A piston rod must work two gripper fingers at once, one on each side. Design the piece on its end. Datum: the rod's end face with the gripper shut, +z away from the cylinder.
- Rod: 8 mm across, M4 thread 10 deep in its end.
- Fingers: 6 mm thick, each with a slanted slot for a 3 mm pin. With the gripper shut, the slot leans 2.5 mm outward in 8 mm of +z. The pins belong at x = ±14, z = +4.
- The frame round it has a window 13 mm wide across the fingers' direction, which should keep the piece from turning.
- Behind the rod's end there are 3 mm of usable room; ahead, 29.
- The piston pushes with 121 N and pulls with 90 N, shared by both fingers.
- The slots allow little error: keep the pins central to the rod.
- Make 15,000 a year.

A plain 12 mm square bar, 34 mm long, does almost everything here. It runs in the 13 mm window with 0.5 a side, so the frame stops it from turning while its screw is tightened. In use the fingers, with 0.15 a side in their slots, touch first and keep it straighter. Sawing 6061-T6 bar and milling the ends is quicker than any near-net blank.

Each end is forked by a 6.3 mm slot for the finger, leaving an 11 mm solid middle. The 3 mm pins are pressed through both tines at x = ±14, so they are held on either side of the finger. At 121 N each tine carries 30 N along the rod's axis, 8.5 mm from its root: 257 N mm on a section of 2.85 × 12, under 4 MPa in bending. With the gripper shut, the slot's slant adds 30 × 8 / 2.5 = 96 N along the tine, friction aside, or 3 MPa on the same section. Together that is under 7 MPa, and 6061-T6 yields at about 275.

A seat 8.04 mm across and 2 deep slips over the rod and centres the pins; a screw in a clearance hole could not. An M4 screw through the middle then clamps it. The 2 mm seat stays inside the room behind the rod's end. Pin holes are reamed in a jig.

The part in OpenSCAD (millimetres):

```openscad
// Crosshead. The origin is the block's centre, midway between the pins' axes, 4 mm ahead of the rod's end face.

$fn = 96;

FIT = 0.02;
PRESS = 0.01;
ROD_R = 4;
ROD_SEAT = 2;
FINGER_PIN = 3;
CROSSHEAD = [34, 12, 12];
CROSSHEAD_WEB = 11;
CAM_X = 14;
FINGER_T = 6;
FINGER_PLAY = 0.3;
CLEARANCE = 4.5;
eps = 0.1;

// The slot on +x in which a finger swings, with the cutter's round corners.
module finger_slot(web) {
    width = FINGER_T + FINGER_PLAY;
    translate([web / 2, -width / 2])
        offset(r = 2.4) offset(delta = -2.4)
            square([CROSSHEAD[0] / 2, width]);
}

difference() {
    cube(CROSSHEAD, center = true);

    cylinder(h = CROSSHEAD[2] + 2 * eps, d = CLEARANCE, center = true);
    translate([0, 0, -CROSSHEAD[2] / 2 - eps])
        cylinder(h = ROD_SEAT + eps, r = ROD_R + FIT);

    for (turn = [0, 180])
        rotate([0, 0, turn]) {
            linear_extrude(height = CROSSHEAD[2] + 2 * eps, center = true)
                finger_slot(CROSSHEAD_WEB);
            translate([CAM_X, 0, 0])
                rotate([90, 0, 0])
                    cylinder(h = CROSSHEAD[1] + 2 * eps, r = FINGER_PIN / 2 - PRESS, center = true);
        }
}
```
